A boat's towing eye screws through the stem from outside into a flat metal plate. Inside, the stem is hollow and round, so the plate has nothing flat to bear on. This piece fills the gap.

- Stem hollow: 24 mm radius, curved over 66° to each side of the foremost line, then running into flat sides.
- The plate is 36 × 70 mm, its length along the stem.
- The eye's M8 stud passes through the middle, square to the stem.
- Tow: 600 N along the stud, pulling the plate forward.
- It stays in the damp bow for good; nobody can reach it later.
- 20 a year.

The block is round in front and flat behind. For 20 a year I print it from PA12 powder, which gives the curve without a cutter or mould and does not rot.

The front repeats the hollow's 24 mm radius, so the pull spreads over the whole curve. The depth of 14 mm comes from the stem: there the curve has turned 65° to each side, just before the hollow's flat sides begin. The back is then 43.6 mm wide, enough for the 36 mm plate. A length of 80 mm leaves 5 mm beyond each end of it.

A 9 mm hole clears the stud. Under 600 N the plate presses on about 2,400 mm², or 0.25 MPa, so a solid block has ample strength. It is glued in before the deck closes the bow.

The part in CadQuery (millimetres):

```python
"""Stem block."""

import math
import cadquery as cq

CLEAR = {3: 3.4, 4: 4.5, 5: 5.5, 6: 6.6, 8: 9.0}
STEM_R = 24
STEM_BLOCK = (80, 14)


def make_stem_block():
    """It fills the hollow of the stem, and gives the towing eye's insert a flat seat on z = 0."""
    length, depth = STEM_BLOCK
    half_width = math.sqrt(STEM_R**2 - (STEM_R - depth) ** 2)
    return (
        cq.Workplane("XZ")
        .workplane(offset=-length / 2)
        .moveTo(-half_width, 0)
        .threePointArc((0, depth), (half_width, 0))
        .close()
        .extrude(length)
        .copyWorkplane(cq.Workplane("XY", origin=(0, 0, depth)))
        .hole(CLEAR[8], depth)
    )


result = make_stem_block()
```
